This part joins the ball nut of an electric cylinder to its hollow rod and slides in a 32 mm bore; 2,000 a year. All heights are from its lower end. The nut is 21 mm in diameter, with its shoulder at 19 mm and an M18 x 1 nose 9 mm long above that. The rod's end face sits at 35 mm; above it the rod has an M15 x 1 thread from 38 to 48 mm and a 15.48 mm pilot from 50 mm up. A 10 mm screw passes through the middle. The part also carries two guide rings (29 mm inside, 5 mm wide), a magnet ring (25 x 31 x 5 mm) centred at 35 mm, and two opposite round-ended keys, 4 x 20 x 5 mm, whose outer faces stand 17.8 mm from the axis. Buffers 22 mm inside and 31 mm outside leave room for a 48 mm body; within 11 mm of the axis it may continue upward. It transmits 300 N and 0.19 N m.

Nut, rod and bore must share one axis, so I turn the part from 6061-T6: outside, grooves and nut thread in one chucking, the rod's seat, thread and pilot in a second.

The body is 48 mm long and 31.4 mm in diameter, so it clears the bore by 0.3 mm and only rings and keys touch the barrel. The rings' grooves lie 2.9 mm from each end, far apart to resist tilting.

A 3.5 mm web separates nut and rod, and the rod seats on it. A 20 mm neck rises another 12 mm through the buffer and gives the rod's pilot 9 mm of guidance, so the thread need not centre it.

The key seats are 2.9 mm deep, which leaves 2.1 mm of wall over the nut's pocket. The keys are tight in them, so all running play stays in the barrel.

Two flats 27 mm apart, a quarter turn from the keys, hold the piston while nut and rod are tightened.

The part in CadQuery (millimetres):

```python
"""Piston. The rod is centred in the neck and seats on the web. Two flats hold the piston while nut and rod are tightened."""

import math
import cadquery as cq

STROKE = 100
FINE = 1  # pitch of the fine threads for nut and rod
LEAD_IN = 0.5
BORE = 32
BARREL_L = 172
KEY_ANGLES = (45, 225)
PILOT_H = 4
BUFFER = (22, 31, 3)
NUT_D = 21
NUT_THREAD = 18
NUT_NOSE = 9
OVERRUN = 5  # to the buffer at each end of the stroke; from full speed with full load the axis stops in 3.4
PISTON_L = BARREL_L - STROKE - 2 * (PILOT_H + BUFFER[2] + OVERRUN)
PISTON_D, PISTON_SKIRT = 31.4, 19  # the nut stands 1 out below; the lower buffer gives 2 before the nut meets the ring that holds the screw's bearings
PISTON_NECK_D, PISTON_NECK_H, PISTON_FLATS, PISTON_FLATS_W = 20, 12, 27, 16
RING_SEAT_D = 29
RING_W = 5
RING_Z = (3, PISTON_L - 3 - RING_W)
RING_GROOVES = [(z - 0.1, z + RING_W + 0.1) for z in RING_Z]
KEY_W, KEY_L, KEY_H, KEY_SEAT_R, KEY_Z = 4, 20, 5, 12.8, 20
KEY_SEAT = (KEY_L + 0.2, KEY_W)  # the key is tight in it; its play in the barrel lets the rod twist under 0.3 degrees each way
MAGNET_BORE = 25
MAGNET_H = 5
MAGNET_Z = 35
MAGNET_SEAT_D, MAGNET_GROOVE = MAGNET_BORE - 0.1, (MAGNET_Z - MAGNET_H / 2, MAGNET_Z + MAGNET_H / 2 + 0.2)
ROD_BORE = 11
ROD_THREAD = 15
ROD_PILOT_D, ROD_PILOT_Z, ROD_SEAT_Z = 15.5, 14, 35


def polar(radius, angle):
    return radius * math.cos(math.radians(angle)), radius * math.sin(math.radians(angle))


def half_section(*corners):
    """The sketch to revolve about Z. Corners are (diameter, z), or (diameter, z, chamfer)."""
    spots = [cq.Vector(c[0] / 2, c[1]) for c in corners]
    points = []
    for k, corner in enumerate(corners):
        if len(corner) == 2:
            points.append(spots[k])
        else:
            points += [spots[k] + (spots[n % len(spots)] - spots[k]).normalized() * corner[2] for n in (k - 1, k + 1)]
    return cq.Workplane("XZ").polyline(points).close()


def ring(bore, outside, z0, z1):
    return cq.Workplane("XY", origin=(0, 0, z0)).circle(outside / 2).circle(bore / 2).extrude(z1 - z0)


def radial(radius, angle, z):
    """A workplane whose Z points away from the axis and whose Y points up."""
    return cq.Workplane(cq.Plane(origin=(*polar(radius, angle), z), xDir=(*polar(1, angle + 90), 0), normal=(*polar(1, angle), 0)))


PISTON_NUT_THREAD = PISTON_SKIRT + NUT_NOSE + 1.5
PISTON_FLOOR = PISTON_NUT_THREAD + 2
PISTON_TOP = PISTON_L + PISTON_NECK_H
PISTON_ROD_THREAD = (ROD_SEAT_Z + 1.5 * FINE, ROD_SEAT_Z + ROD_PILOT_Z)

nut_core, rod_core, (low, high) = NUT_THREAD - FINE, ROD_THREAD - FINE, PISTON_ROD_THREAD
piston = half_section(
    (NUT_D + 0.4, 0, LEAD_IN), (PISTON_D, 0, LEAD_IN), (PISTON_D, PISTON_L, LEAD_IN), (PISTON_NECK_D, PISTON_L), (PISTON_NECK_D, PISTON_TOP, LEAD_IN),
    (ROD_PILOT_D, PISTON_TOP, LEAD_IN), (ROD_PILOT_D, high), (ROD_THREAD, high), (ROD_THREAD, low), (rod_core, low), (rod_core, ROD_SEAT_Z), (ROD_BORE, ROD_SEAT_Z),
    (ROD_BORE, PISTON_FLOOR), (nut_core, PISTON_FLOOR), (nut_core, PISTON_NUT_THREAD), (NUT_THREAD, PISTON_NUT_THREAD), (NUT_THREAD, PISTON_SKIRT), (NUT_D + 0.4, PISTON_SKIRT),
).revolve(360, (0, 0, 0), (0, 1, 0))
for groove in RING_GROOVES:
    piston = piston.cut(ring(RING_SEAT_D, BORE, *groove))
piston = piston.cut(ring(MAGNET_SEAT_D, BORE, *MAGNET_GROOVE))
for angle in KEY_ANGLES:
    piston = piston.cut(radial(KEY_SEAT_R, angle, KEY_Z).slot2D(*KEY_SEAT, angle=90).extrude(KEY_H))
    piston = piston.cut(radial(PISTON_FLATS / 2, angle + 90, KEY_Z).rect(PISTON_D, PISTON_FLATS_W).extrude(KEY_H))

result = piston
```
